Wings and nose cover of our drone each push two flat tongues through a plywood wall into the fuselage. I need the piece behind the wall that each tongue is bolted to.

The wall is 6 mm thick, with a slot 24.6 x 12.4. The tongue is 24 wide and 6 thick. It needs 0.3 mm of play to one long side of the slot, which leaves 6.1 mm for your piece on its other side. The tongue has an M6 thread through it, 16 mm behind the wall's back face, and ends 12 mm beyond that. The bolt comes from your side, M6 x 12.

Worst load is a wing pulling outward in a 2 g side jolt: 22 kg x 19.6 m/s² over two tongues, or about 215 N each. The inside is dry. Six per aircraft make 144 a year.

The pull tries to drag this piece out through the slot, so its shape should stop that without relying on glue. I make it a flat T. A 24.4 mm stem fills the slot's width with 0.1 mm of glue a side, and 44 mm shoulders bear on the wall's back. They overlap the wood by 19.4 x 6 = 116 mm², so 215 N presses with 1.9 MPa.

The outline is all it needs, so it is laser-cut from 6 mm 6061-T6 and tumbled. Six millimetres fits the space beside the tongue, and leaves the M6 x 12 bolt 6 mm of thread in it.

The bolt hole is 6.6 mm, which takes up small errors in how the wall was bonded. The stem stops 0.5 mm short of the wall's outer face, so it can't hold the wing off. Behind the shoulders the plate tapers to the tongue's width.

The part in FreeCAD (millimetres):

```python
"""Tongue lug. Its stem is bonded in the fuselage's wall, beside the tongue, and its shoulders bear on the wall's back.

The origin is the middle of the bolt hole, at half the thickness. X points to the wall, whose back is at X = 16."""

import FreeCAD as App
import Part
from FreeCAD import Vector

BOND = 0.1  # glue line
PLY = 6
TONGUE = (24, 6)
TONGUE_HEAD = (44, 10)
TONGUE_TIP = 12
TONGUE_PLAY = 0.3
BOLT_SETBACK = 16


def plate(outline, thick):
    """A flat piece, evenly about its own XY plane."""
    return outline.translated(Vector(0, 0, -thick / 2)).extrude(Vector(0, 0, thick))


def polygon(points):
    return Part.Face(Part.makePolygon([Vector(x, y, 0) for x, y in points + points[:1]]))


stem, wide = TONGUE[0] / 2 + TONGUE_PLAY - BOND, TONGUE_HEAD[0] / 2
half = [(-TONGUE_TIP, TONGUE[0] / 2), (BOLT_SETBACK - 8, wide), (BOLT_SETBACK - BOND, wide), (BOLT_SETBACK - BOND, stem), (BOLT_SETBACK + PLY - 0.5, stem)]

lug = plate(polygon([(x, -y) for x, y in half] + half[::-1]), TONGUE[1])
hole = Part.makeCylinder(6.6 / 2, TONGUE[1] + 2, Vector(0, 0, -TONGUE[1] / 2 - 1))

result = lug.cut(hole)
Part.show(result)
```
